Motors travel with a bare, ground shaft end that must arrive without knocks or dirt. A throwaway cover is needed.

- Shaft: 19 mm diameter, with a 0.5 mm chamfer at its end.
- Key: 6 mm wide, its top 12 mm from the shaft axis, lying from 2.5 to 27.5 mm from the shaft's end.
- The end face has a central hole, 9.6 mm wide at its mouth.
- The motor's front face stands 32 mm from the shaft's end, and the cover must stay clear of it.
- It goes on and comes off by hand, without tools, and stays on in transit.
- It must not scratch the shaft.
- 20,000 a year.

A soft, tough plastic that stretches a little suits a push-on cover, so I mould it in PP with a 0.9 mm wall.

It reaches 31.1 mm along the shaft, past the key and 0.9 mm short of the motor. The bore starts 0.1 mm clear of the shaft all round and widens with 0.5° of draft, so the wall itself doesn't grip. Three small ribs, 12 mm long, do: each reaches up to 0.15 mm inside the shaft's surface and bends the thin wall outward. That takes up tolerance and keeps the push light.

A hollow rib 8 mm wide covers the key and stops the cap turning. A 1.8 mm vent opens into it, so trapped air doesn't push the cap off again.

The gate sits in a 6 mm dimple in the closed end, so its stub doesn't stand out. The dimple's back lies in the shaft's central hole.

CAD program (CadQuery, mm):

```python
"""Shaft cap. Origin in the middle of the face that meets the shaft's end."""

from math import radians, tan
import cadquery as cq

BODY_DRAFT = 0.5
SHAFT_D = 19
KEY_W = 6
CAP_D, CAP_L, CAP_WALL, CAP_RIB_W, CAP_RIB_TOP, CAP_VENT_D, CAP_VENT_Y = 21, 32, 0.9, 8, 13, 1.8, 9.5
DIMPLE_D, DIMPLE_H, PIP_D = 6, 0.3, 1  # the gate lies sunk in the cap's end


def slope(length, angle):
    return length * tan(radians(angle))


def cone(bottom_radius, top_radius, height, z=0):
    """A cone that stands on height z."""
    return cq.Workplane(obj=cq.Solid.makeCone(bottom_radius, top_radius, height, cq.Vector(0, 0, z)))


inside, flare = CAP_D / 2 - CAP_WALL, slope(CAP_L, BODY_DRAFT)
cap = cone(CAP_D / 2, CAP_D / 2 + flare, CAP_L, -CAP_WALL).edges("<Z").fillet(0.8)

rib = (  # over the key
    cq.Workplane("XY", origin=(0, CAP_RIB_TOP / 2, -CAP_WALL))
    .placeSketch(cq.Sketch().rect(CAP_RIB_W, CAP_RIB_TOP).vertices().fillet(0.4))
    .extrude(CAP_L, taper=-BODY_DRAFT)
)
cap = cap.union(rib).cut(cone(inside, inside + flare, CAP_L))

# the key's room widens towards the open end, at its sides and at its top
key_side, key_top = (KEY_W + 0.2) / 2, CAP_RIB_TOP - CAP_WALL
key_room = (
    cq.Workplane("XZ")
    .polyline([(-key_side, 0), (key_side, 0), (key_side + flare, CAP_L), (-key_side - flare, CAP_L)])
    .close()
    .extrude(-CAP_RIB_TOP)
    .intersect(
        cq.Workplane("YZ")
        .polyline([(0, 0), (key_top, 0), (key_top + flare, CAP_L), (0, CAP_L)])
        .close()
        .extrude(KEY_W, both=True)
    )
)
cap = cap.cut(key_room)

# ribs that grip the shaft by 0.15 and bend the wall outward
grip = cq.Solid.makeCone(0.5, 0.34, 12)
grips = cq.Workplane("XY").polarArray(SHAFT_D / 2 + 0.35, 30, 360, 3).eachpoint(lambda loc: grip.moved(loc))
cap = cap.union(grips)

vent = cq.Workplane("XY").center(0, CAP_VENT_Y).circle(CAP_VENT_D / 2).extrude(2 * CAP_WALL, both=True)
cap = cap.cut(vent)

pip = cq.Workplane("XY", origin=(0, 0, -CAP_WALL)).circle(PIP_D / 2).extrude(DIMPLE_H)
cap = (
    cap.union(cone(DIMPLE_D / 2 + DIMPLE_H, DIMPLE_D / 2, DIMPLE_H))
    .cut(cone(DIMPLE_D / 2, DIMPLE_D / 2 - DIMPLE_H, DIMPLE_H, -CAP_WALL))
    .union(pip)
)

result = cap
```
